A robot servo needs 25,000 output shafts a year, each taking 2.94 N·m at stall from a small pinion to a horn, which adds 147 N of side load. Heights run from the case's mid-plane: 6 mm bore bearings, 3.5 mm wide, start at −1.6 and 9.9; the driving pinion (11 teeth, module 0.4, shift +0.45) lies 11.2 mm off the axis, its teeth from 2.1 to 6.8, and must be geared down 45:11. The horn fits a 25-tooth, 5.9 mm spline from 14.5 to 17.9 and is held by an M3 screw, while a 4.1 mm spigot, 2.5 mm long, is glued into the inner end. From 6.8 to 9.1 another wheel's teeth pass 3.5 mm from the axis. The gearbox is greased and dry.

Gear and shaft are one piece, so no joint has to carry the 2.94 N·m. A 45-tooth gear, shifted −0.45 to suit its pinion, takes 2940 / 9 = 327 N at the teeth, over a face of 4.3 mm. That calls for a hardened surface: 16MnCr5, case-hardened.

The volume pays for a metal injection mould, which also forms the spline, with 0.25° of draft. Moulding wants even walls. A recess under the gear leaves a 1.2 mm web and a 1.1 mm rim, and a 4.2 mm bore leaves 1.2 mm in the hub. The mouth of that bore also takes the spigot.

The hub is 6.6 mm, enough to shoulder both bearings and still pass the neighbouring wheel. The journals are ground to 6.005 mm for a press fit. The weakest section is the spline root over the M3 thread, at about 112 MPa in torsion. The gear is hobbed before hardening.

The part in FreeCAD (millimetres):

```python
"""Output shaft."""

import math
import FreeCAD as App
import Part
from FreeCAD import Vector

HORN_SEAT_Z = 14.5  # the case's face under the horn, where the spline starts
M3 = (3, 0.5, 2.5, 3.4)
TAP_LEAD = 2.5
LEAD_IN = 0.3
FRONT_BOSS_Z = 9.9  # where the upper bearing starts
STAGES = [
    (0.3, 9, 33, 0.45),  # 0.3 is the finest hob
    (0.3, 10, 46, 0.4),
    (0.3, 10, 50, 0.4),
    (0.4, 11, 45, 0.45),
]
WHEELS = [(m, wheel, -shift) for m, pinion, wheel, shift in STAGES]
PRESSURE_ANGLE = 20
ROOT_ROUND = 0.33  # in modules
BACKLASH = 0.008  # off each tooth; 0.14 degrees at the output, and 0.33 with the other gears' play on their pins
WHEEL_WIDTHS = [1.2, 1.5, 2.3, 4.3]
OUTPUT_GEAR_Z = 2.1
BEARING_BORE = 6
BEARING_W = 3.5
JOURNAL_D = BEARING_BORE + 0.005  # k5; the outer rings slide in H7 seats
UPPER_BEARING_Z, LOWER_BEARING_Z = FRONT_BOSS_Z, -1.6
HUB_D, HUB_FILLET = 6.6, 0.5
SPLINE_D, SPLINE_TEETH, SPLINE_TIP_Z = 5.9, 25, 17.9  # the 25T servo horn spline
SPLINE_ROOT_D, SPLINE_CHAMFER = 5.3, 0.25
SPLINE_Z, SPLINE_DRAFT = HORN_SEAT_Z, 0.25  # it is moulded
HORN_THREAD_L = 4.8
RECESS_D, RECESS_H = 14.4, 3.1
SHAFT_BORE_D, SHAFT_BORE_Z = 4.2, 9.5  # keeps the moulded wall even, and centres the glued spigot
MOULD_DRAFT = 0.5  # degrees, on the shaft's hub, recess and bore


def polar(radius, degrees, z=0):
    return Vector(radius * math.cos(math.radians(degrees)), radius * math.sin(math.radians(degrees)), z)


def tip_d(gear):
    module, teeth, shift = gear
    return module * (teeth + 2 + 2 * shift)


def root_d(gear):
    module, teeth, shift = gear
    return module * (teeth - 2.5 + 2 * shift)


def flank(gear, inner_d, outer_d):
    """Radius and half the tooth's angle along one involute flank, which is radial inside the base circle."""
    module, teeth, shift = gear
    pressure = math.radians(PRESSURE_ANGLE)
    base = module * teeth / 2 * math.cos(pressure)
    at_base = (math.pi / 2 + 2 * shift * math.tan(pressure) - BACKLASH / module) / teeth + math.tan(pressure) - pressure
    last = math.sqrt((outer_d / 2 / base) ** 2 - 1)
    rolls = [last * k / 4 for k in range(5)]
    involute = [(base * math.hypot(1, roll), math.degrees(at_base - roll + math.atan(roll))) for roll in rolls]
    return [(inner_d / 2, math.degrees(at_base))] + involute


def smooth(points):
    curve = Part.BSplineCurve()
    curve.interpolate(points)
    return curve.toShape()


def toothed(gear, z):
    """The outline of a spur gear with round roots, a tooth on +X."""
    module, teeth, _ = gear
    root = root_d(gear)
    side = flank(gear, root + 2 * ROOT_ROUND * module, tip_d(gear))
    (foot_r, foot), tip, pitch = side[0], side[-1][0], 360 / teeth
    edges = []
    for k in range(teeth):
        middle = k * pitch
        rising = [polar(r, middle - half, z) for r, half in side]
        falling = [polar(r, middle + half, z) for r, half in reversed(side)]
        edges += [
            Part.LineSegment(rising[0], rising[1]).toShape(),
            smooth(rising[1:]),
            Part.Arc(rising[-1], polar(tip, middle, z), falling[0]).toShape(),
            smooth(falling[:-1]),
            Part.LineSegment(falling[-2], falling[-1]).toShape(),
            Part.Arc(falling[-1], polar(root / 2, middle + pitch / 2, z), polar(foot_r, middle + pitch - foot, z)).toShape(),
        ]
    return Part.Face(Part.Wire(edges))


def turned(profile):
    """A solid of revolution about Z from (diameter, z) corners."""
    points = [Vector(d / 2, 0, z) for d, z in profile]
    face = Part.Face(Part.makePolygon(points + points[:1]))
    return face.revolve(Vector(0, 0, 0), Vector(0, 0, 1), 360)


def bore(d, mouth, end):
    """A flat-bottomed hole from its mouth down to its end."""
    return Part.makeCylinder(d / 2, mouth - end, Vector(0, 0, end))


def tapped_depth(thread, length):
    return length + TAP_LEAD * thread[1]


def taper(length):
    """What the mould's draft takes off a diameter over a length."""
    return 2 * length * math.tan(math.radians(MOULD_DRAFT))


def shaft_profile():
    """The output shaft behind and in front of its gear."""
    gear_top, shoulder = OUTPUT_GEAR_Z + WHEEL_WIDTHS[3], LOWER_BEARING_Z + BEARING_W
    rear = [(JOURNAL_D - 2 * LEAD_IN, LOWER_BEARING_Z), (JOURNAL_D, LOWER_BEARING_Z + LEAD_IN), (JOURNAL_D, shoulder), (HUB_D, shoulder), (HUB_D + taper(gear_top - shoulder), gear_top)]
    front = [(HUB_D + taper(UPPER_BEARING_Z - gear_top), gear_top), (HUB_D, UPPER_BEARING_Z), (JOURNAL_D, UPPER_BEARING_Z), (JOURNAL_D, SPLINE_Z - LEAD_IN), (SPLINE_D, SPLINE_Z)]
    return [(0, LOWER_BEARING_Z), *rear, *front, (0, SPLINE_Z)]


def spline():
    depth = (SPLINE_D - SPLINE_ROOT_D) / 2 + 0.05
    length = SPLINE_TIP_Z - SPLINE_Z
    lean = length * math.tan(math.radians(SPLINE_DRAFT))
    teeth = Part.makeCone(SPLINE_D / 2, SPLINE_D / 2 - lean, length, Vector(0, 0, SPLINE_Z))
    # 90 degree vees; their roots lean in so that both sides have the draft
    root = Vector(SPLINE_ROOT_D / 2, 0, SPLINE_Z)
    corners = [root, root + Vector(depth, -depth, 0), root + Vector(depth, depth, 0), root]
    vee = Part.Face(Part.makePolygon(corners)).extrude(Vector(-lean * math.sqrt(2), 0, length))
    teeth = teeth.cut([vee.rotated(Vector(0, 0, 0), Vector(0, 0, 1), k * 360 / SPLINE_TEETH) for k in range(SPLINE_TEETH)])
    return teeth.cut(turned([(SPLINE_D, SPLINE_TIP_Z - SPLINE_CHAMFER), (SPLINE_D, SPLINE_TIP_Z), (SPLINE_D - 2 * SPLINE_CHAMFER, SPLINE_TIP_Z)]))


def shaft_body(gear):
    """Journals, hub, gear, recess, spline and the wide end of the bore; the mould forms all but the gear's teeth."""
    floor, gear_top = OUTPUT_GEAR_Z + RECESS_H, OUTPUT_GEAR_Z + WHEEL_WIDTHS[3]
    body = gear.cut(turned([(0, OUTPUT_GEAR_Z), (RECESS_D, OUTPUT_GEAR_Z), (RECESS_D - taper(RECESS_H), floor), (0, floor)]))
    body = body.fuse(turned(shaft_profile())).removeSplitter()
    rings = [
        e for e in body.Edges
        if isinstance(e.Curve, Part.Circle) and e.isClosed()
        and HUB_D < 2 * e.Curve.Radius < RECESS_D
        and floor - 0.01 < e.Curve.Center.z < gear_top + 0.01
    ]
    body = body.makeFillet(HUB_FILLET, rings)
    body = body.fuse(spline()).removeSplitter()
    mouth = [(0, LOWER_BEARING_Z), (SHAFT_BORE_D + 2 * LEAD_IN, LOWER_BEARING_Z), (SHAFT_BORE_D, LOWER_BEARING_Z + LEAD_IN)]
    return body.cut(turned([*mouth, (SHAFT_BORE_D - taper(SHAFT_BORE_Z - LOWER_BEARING_Z), SHAFT_BORE_Z), (0, SHAFT_BORE_Z + SHAFT_BORE_D / 2)]))


shaft = shaft_body(toothed(WHEELS[3], OUTPUT_GEAR_Z).extrude(Vector(0, 0, WHEEL_WIDTHS[3])))
shaft = shaft.cut(bore(M3[2], SPLINE_TIP_Z, SHAFT_BORE_Z))
shaft = shaft.cut(bore(M3[0], SPLINE_TIP_Z, SPLINE_TIP_Z - tapped_depth(M3, HORN_THREAD_L)))

result = shaft.removeSplitter()
Part.show(result)
```
